Four of these carry the two axles of a solar toy car, one at each wheel; 200,000 a year.

Datum: axle centre, on the face against the deck's edge.

- Axle: 2 mm steel, turning at about 400 rpm under 0.2 N, dry. A hand on the car can raise the load to 44 N for a moment.
- Deck: top face 5.0 mm above the axle. Two tabs, 4.5 mm long and 2.5 mm high, stand out from its edge 5 mm either side of the axle.
- The deck's sheet varies from 2.4 to 2.6 mm. The axle's distance from the top face must not vary with it, because a gear mesh depends on that.
- The mesh accepts 0.1 mm of axle play each way.
- Wheel: it starts 2.5 mm from the datum face and can drift 0.5 mm inward. It is open on that side, 30 mm across, and its hub starts at 3 mm.

The gear mesh decides where the bracket bears. Its slots are 2.6 mm high, with their upper edges exactly 5.0 mm above the axle. Those edges rest on the deck's top face, so thin sheet only leaves more glue below.

The hole is 2.2 mm, which gives the axle the permitted 0.1 mm each way. Plain plywood serves as the bearing: 0.2 N at 400 rpm is very little. The brief 44 N over 2 x 2.5 mm is 8.8 MPa, which has to be tested. The sheet is 2.5 mm, which leaves 0.5 mm to the wheel's hub.

The outline is 20 mm wide, 9 mm above the axle and 4.5 mm below, with rounded upper corners and a curved belly. No point is more than 11.4 mm from the axle, so the wheel's open side can drift over it. At least 2.5 mm of wood surrounds hole and slots. It is laser cut, and symmetrical, so it fits all four places.

The part in build123d (millimetres):

```python
"""Axle bracket."""

from build123d import *

PLY, PLY_SCATTER = 2.5, 0.1  # sheets are gauged; one that is further off gets programs for its own thickness
SLOT_W = PLY + PLY_SCATTER  # takes the thickest sheet; glue fills the rest
TIGHT = 0.08  # a slot is this much shorter than its tab, and grips while the glue sets, whatever the sheet
WHEEL_D = 35
AXLE_Z = WHEEL_D / 2
AXLE_HOLE = 2.2  # the axles run dry in the wood
DECK_Z = 20  # underside
DECK_TOP = DECK_Z + PLY
BRACKET_L, BRACKET_TOP, BRACKET_CORNER = 20, 9, 5
BRACKET_BELLY = 4.5  # below the axle
BRACKET_TAB, BRACKET_TAB_PITCH = 4.5, 10  # one tab of the deck on each side of the axle
BRACKET_SLOT_Z = DECK_TOP - SLOT_W / 2 - AXLE_Z  # bracket and motor both bear on the deck's top, so its thickness stays out of the mesh


def slot(length, rotation=0):
    """Cuts the slot for a tab of that length."""
    Rectangle(length - TIGHT, SLOT_W, rotation, mode=Mode.SUBTRACT)


with BuildPart() as bracket:
    with BuildSketch() as outline:
        Rectangle(BRACKET_L, BRACKET_TOP, align=(Align.CENTER, Align.MIN))
        fillet(outline.vertices().group_by(Axis.Y)[-1], BRACKET_CORNER)
        with BuildLine():
            ThreePointArc((-BRACKET_L / 2, 0), (0, -BRACKET_BELLY), (BRACKET_L / 2, 0))
            Line((BRACKET_L / 2, 0), (-BRACKET_L / 2, 0))
        make_face()
        Circle(AXLE_HOLE / 2, mode=Mode.SUBTRACT)
        with Locations((0, BRACKET_SLOT_Z)):
            with GridLocations(BRACKET_TAB_PITCH, 0, 2, 1):
                slot(BRACKET_TAB)
    extrude(amount=PLY)

result = bracket.part
```
